- A finger screw with two uses in a laser cutter: nine tilt the mirrors, one clamps the lens tube.
- **Mirror use.** Datum: the fixed aluminium face that the tip presses on.
  - A movable aluminium plate, threaded M4, lies 4 to 13 mm from that face. Springs pull it in.
  - An M4 lock nut, 3.2 mm high, sits on the plate's back.
  - The nearest neighbour is a 7 mm screw head, 9.5 mm away between axes and 25 to 29 mm from the face.
- **Clamp use.** M4 thread through a 4 mm aluminium wall onto a smooth aluminium tube. The holding force is light, and the tube must not be scored.
- Set by hand, without tools, in fine steps.
- 3000 a year.

One screw serves both places, which makes 3000 a year: enough to turn from bar in a single chucking. Free-cutting brass C360 threads cleanly, runs smoothly in aluminium, and is kind to the lens tube.

The shank is 22 mm long. Plate and lock nut end 16.2 mm from the mirror's fixed face. The M4 thread runs to 20.5 mm, so 4.3 mm are left for adjustment. A 1.5 mm relief then lets the threading tool run out before the head. One turn moves the plate 0.7 mm.

The tip is chamfered to a flat 2.6 mm across, which starts easily in the thread and presses without a sharp edge.

The head is 9 mm across and 9 mm long, for two fingers. A smooth head can slip in them and spoil the fine steps, so a straight knurl of 0.8 mm pitch runs along its length: 35 grooves, 0.35 mm deep, no more than 9 mm across when finished. Rolling the knurl raises the brass, so the head is first turned to 8.6 mm. Beside the neighbouring screw it leaves 9.5 - 4.5 - 3.5 = 1.5 mm. In the clamp it stands 18 mm off the wall, easy to reach.

The part in FreeCAD (millimetres):

```python
"""Adjuster."""

import FreeCAD as App
import Part
from FreeCAD import Vector

ADJUSTER_L = 22


def make_adjuster():
    tip = Part.makeCone(1.3, 2, 0.7)
    shank = Part.makeCylinder(2, ADJUSTER_L - 1.5 - 0.7, Vector(0, 0, 0.7))
    neck = Part.makeCylinder(1.5, 1.5, Vector(0, 0, ADJUSTER_L - 1.5))
    head = Part.makeCylinder(4.5, 9, Vector(0, 0, ADJUSTER_L))
    screw = tip.multiFuse([shank, neck, head]).removeSplitter()

    # straight knurl, 0.8 pitch, within the head's 9 mm
    groove = Part.makeBox(0.5, 0.5, 10, Vector(-0.25, -0.25, -5))
    groove.rotate(Vector(0, 0, 0), Vector(0, 0, 1), 45)
    groove.translate(Vector(4.5, 0, ADJUSTER_L + 4.5))
    grooves = []
    for i in range(35):
        g = groove.copy()
        g.rotate(Vector(0, 0, 0), Vector(0, 0, 1), i * 360 / 35)
        grooves.append(g)
    return screw.cut(grooves)


result = make_adjuster()
Part.show(result)
```
